- Carries the sun shield of an outdoor air-temperature probe on its bracket; 300 a year.
- Datum: the shoulder of the bracket's peg; z up, in mm.
- Peg: aluminium, 11.9 across and 25 high. The shield must lift off it after one M5 set screw at z 16 is loosened.
- Probe: 6 across, on the axis, standing up through the peg to z 95. It must read the air and not the bracket.
- Shield: a stack of white plates, under 0.3 kg, resting on three bosses at z 52 on a 68 circle. M4 rods come down through them and take nuts from below.
- Sun, rain and wind, −20 to 45 °C.

Sun warms the bracket, and that heat must not climb to the probe. So the stem is ASA, which conducts hundreds of times less than aluminium and stands up to sunlight. Its walls are up to 14 mm thick, which would mould badly, so I turn it from bar.

The lower bore is 12 mm across and 27 mm deep, so the stem sits on the peg's shoulder and not on its tip. Above that the bore narrows to 10 mm and leaves 2 mm of air around the probe.

The set screw has 11 mm of thread in the wall, enough for plastic. On top a flange 78 mm across and 4 mm thick carries the bosses, with three 4.5 mm holes for the rods. The body below is 38 mm across and leaves the nuts free for a spanner.

The model, in FreeCAD:

```python
"""Shield stem."""

import math

import FreeCAD as App
import Part
from FreeCAD import Vector

GILL_PCD = 68
STEM_H = 52
STEM_FLANGE = 4
PEG_D, STEM_SCREW = 12, 16

under = STEM_H - STEM_FLANGE
outline = [
    (PEG_D / 2, 0),
    (16, 0),
    (17, 1),
    (17, 24),
    (19, 26),
    (19, under),
    (39, under),
    (39, STEM_H),
    (5, STEM_H),
    (5, 27),
    (PEG_D / 2, 27),
]

screw = Part.makeCylinder(5 / 2, 14, Vector(0, -18, STEM_SCREW), Vector(0, 1, 0))

points = [Vector(x, 0, z) for x, z in outline]
profile = Part.Face(Part.makePolygon(points + points[:1]))
stem = profile.revolve(Vector(0, 0, 0), Vector(0, 0, 1), 360)

holes = []
for angle in (90, 210, 330):
    x = GILL_PCD / 2 * math.cos(math.radians(angle))
    y = GILL_PCD / 2 * math.sin(math.radians(angle))
    holes.append(Part.makeCylinder(4.5 / 2, STEM_FLANGE + 2, Vector(x, y, under - 1)))

result = stem.cut(holes + [screw])
Part.show(result)
```
